- Rear length of a closed servo motor's frame, 70 mm long. It grips the stator's rear end and sheds heat to still air.
- Datum: front face, z = 0; angles about the axis.
- Front: the other frame length enters with a 145.6 mm spigot, 7 mm long, with an O-ring.
- Stator: 140.2 mm steel, ending at z = 42, sometimes 0.35 mm later. A lengthwise notch, 3.1 mm wide with its floor at radius 67.8, lies at 301.5° and must set this part's angle.
- Rear: a bell enters with a 138 mm spigot, 8 mm long, with an O-ring. Its 3 mm dowel stands out 4 mm at radius 72.3, 301.5°.
- Four 6 mm tie rods pass outside on a 167 mm circle, at 31.5° and every 90°. They clamp with up to 6.6 kN each.
- A nameplate, 53 x 88 mm, curved to radius 75.3, is held by 2 mm rivets reaching in to radius 71.8, at z = 10 and 57, 135° and 198°.
- Frame near 100 °C, coolant spray; 400 a year.

Still air needs surface, so the outside carries 68 fins, 5 mm high, which double that of the 150 mm round, or make it 1.8 times once 13 of them are milled down for the nameplate. Extruding 6063 gives them without machining, and the pieces are sawn to length.

All bores are turned in one chucking, so they run true to each other. The 140 mm bore shrinks onto the stator with 0.2 mm. Its shoulder is at z = 42.6, so a long stack cannot hold the front joint open. A radial dowel hole at z = 14 puts a pin into the stator's notch. This hole goes right through the wall, so the pin is pressed in with sealant, to keep the coolant out.

The wall is thinnest round the front spigot, 2.2 mm. Four rods at 6.6 kN press the chamfered ring there, 73.3 to 75 mm in radius, with 26,400 / 792 = 33 MPa, even without the fins.

No fin stands under a tie rod. Under the nameplate the fins are milled down to radius 75.3. The rivets go into plain lands, in blind holes 3.9 mm deep, which leave 1.1 mm over the stator's bore and so don't open the frame.

CAD program (CadQuery, mm):

```python
"""Housing extension."""

import math
import cadquery as cq

BODY_D = 150  # the rear bell, and the roots of the fins
EXTENSION_X = 160
REAR_BELL_X = 230
PRESS = 0.03  # interference of a press fit
LEAD = 0.5  # lead-in chamfer
NOSE_R = 0.4  # root of a turned shoulder
MOUNT_ANGLES = (45, 135, 225, 315)
FIN_PITCH = 4.5  # degrees
ROD_TURN = MOUNT_ANGLES[0] - 3 * FIN_PITCH  # a land lies behind each of the four bolts that mount the motor, at MOUNT_ANGLES, for the bolt's key
ROD_ANGLES = [ROD_TURN + 90 * k for k in range(4)]
DOWEL_D, DOWEL_L, DOWEL_PLAY = 3, 8, 0.1
DOWEL_ANGLE = ROD_ANGLES[3]
BELL_DOWEL_R = 72.3
DOWEL_HOLE_DEPTH = DOWEL_L / 2 + 1
GUIDE_X, GUIDE_R = (EXTENSION_X - 8, EXTENSION_X + 14), 68  # radial dowels in the stator's notch, one in each length of the frame; the second is this part's
FIN_D, FIN_BEVEL = 160, 3.5
FIN_ROOT, FIN_TIP, FIN_TIP_R = 4.4, 1.4, 0.6
FIN_PLACES = (1, 2, *range(4, 17), 18, 19)  # pitches from a tie rod; 3 and 17 are plain lands
FIN_ANGLES = [rod + FIN_PITCH * k for rod in ROD_ANGLES for k in FIN_PLACES]
SPIGOT_D = 138
JOINT_D, JOINT_L = 145.6, 7  # spigot between the two lengths of the frame
PLATE_X = 167
PLATE_W = 53
PLATE_ANGLE = ROD_ANGLES[1] + 45
PLATE_SEAT_R = BODY_D / 2 + 0.3  # the fins are cut down to stubs
RIVET_D = 2
RIVET_EDGE = 3
RIVET_SPREAD = 7 * FIN_PITCH  # degrees to each side: in the lands
RIVET_DEPTH = 3.9
RIVETS = [(x, PLATE_ANGLE + side * RIVET_SPREAD) for x in (PLATE_X + RIVET_EDGE, PLATE_X + PLATE_W - RIVET_EDGE) for side in (-1, 1)]
STATOR_D = 140
STACK_X, STACK_L = 72, 130
STACK_PLAY = 0.6  # behind the stack, which comes a sheet longer or shorter, so that the two lengths of the frame seat on each other


def polar(r, degrees):
    return r * math.cos(math.radians(degrees)), r * math.sin(math.radians(degrees))


def radial(r, degrees, z):
    """A plane whose z points away from the axis."""
    return cq.Plane(origin=(*polar(r, degrees), z), xDir=(0, 0, 1), normal=(*polar(1, degrees), 0))


def frame(length):
    """A length of the extruded, finned section."""
    root, tip = math.degrees(FIN_ROOT / BODY_D), math.degrees(FIN_TIP / FIN_D)
    section = cq.Workplane("XY").moveTo(*polar(BODY_D / 2, FIN_ANGLES[0] - root))
    for a, following in zip(FIN_ANGLES, FIN_ANGLES[1:] + [FIN_ANGLES[0] + 360]):
        section = (
            section.lineTo(*polar(FIN_D / 2, a - tip))
            .lineTo(*polar(FIN_D / 2, a + tip))
            .lineTo(*polar(BODY_D / 2, a + root))
            .threePointArc(polar(BODY_D / 2, (a + following) / 2), polar(BODY_D / 2, following - root))
        )
    return (
        section.close()
        .extrude(length)
        .edges("|Z")
        .filter(lambda e: math.hypot(e.Center().x, e.Center().y) > BODY_D / 2 + 1)
        .fillet(FIN_TIP_R)
    )


FIN_CLEAR_R = FIN_D / 2 + 1
FIN_FOOT_R, FIN_RISE = FIN_D / 2 - FIN_BEVEL, FIN_BEVEL + 1
EXTENSION_L = REAR_BELL_X - EXTENSION_X
EXTENSION_SEAT_L = STACK_X + STACK_L + STACK_PLAY - EXTENSION_X

# the turned outline: joint, stator bore and spigot, then the bevelled ends of the fins
turned = (
    cq.Workplane("XZ")
    .moveTo(JOINT_D / 2 + LEAD, 0)
    .lineTo(JOINT_D / 2, LEAD)
    .lineTo(JOINT_D / 2, JOINT_L + LEAD - NOSE_R)
    .tangentArcPoint((-NOSE_R, NOSE_R))
    .lineTo(STATOR_D / 2 + LEAD, JOINT_L + LEAD)
    .lineTo(STATOR_D / 2, JOINT_L + 2 * LEAD)
    .lineTo(STATOR_D / 2, EXTENSION_SEAT_L - NOSE_R)
    .tangentArcPoint((-NOSE_R, NOSE_R))
    .lineTo(SPIGOT_D / 2, EXTENSION_SEAT_L)
    .lineTo(SPIGOT_D / 2, EXTENSION_L - 2 * LEAD)
    .lineTo(SPIGOT_D / 2 + 2 * LEAD, EXTENSION_L)
    .lineTo(FIN_FOOT_R, EXTENSION_L)
    .lineTo(FIN_CLEAR_R, EXTENSION_L - FIN_RISE)
    .lineTo(FIN_CLEAR_R, 1 + LEAD)
    .lineTo(FIN_D / 2 - LEAD, 0)
    .close()
    .revolve(360, (0, 0), (0, 1))
)
extension = frame(EXTENSION_L).intersect(turned)

# seat of the nameplate, from land to land
seat = (
    cq.Workplane("XZ")
    .moveTo(PLATE_SEAT_R, 0)
    .lineTo(FIN_CLEAR_R, 0)
    .lineTo(FIN_CLEAR_R, EXTENSION_L)
    .lineTo(PLATE_SEAT_R, EXTENSION_L)
    .close()
    .revolve(2 * RIVET_SPREAD, (0, 0), (0, 1))
    .rotate((0, 0, 0), (0, 0, 1), PLATE_ANGLE - RIVET_SPREAD)
)
extension = extension.cut(seat)
for x, a in RIVETS:
    rivet = cq.Workplane(radial(BODY_D / 2, a, x - EXTENSION_X)).circle(RIVET_D / 2).extrude(RIVET_DEPTH, both=True)
    extension = extension.cut(rivet)

dowel = (
    cq.Workplane("XY", origin=(0, 0, EXTENSION_L))
    .moveTo(*polar(BELL_DOWEL_R, DOWEL_ANGLE))
    .circle((DOWEL_D + DOWEL_PLAY) / 2)
    .extrude(-DOWEL_HOLE_DEPTH)
)
guide = (
    cq.Workplane(radial(GUIDE_R, DOWEL_ANGLE, GUIDE_X[1] - EXTENSION_X))
    .circle((DOWEL_D - PRESS) / 2)
    .extrude(DOWEL_L)
)
extension = extension.cut(dowel).cut(guide)

result = extension
```
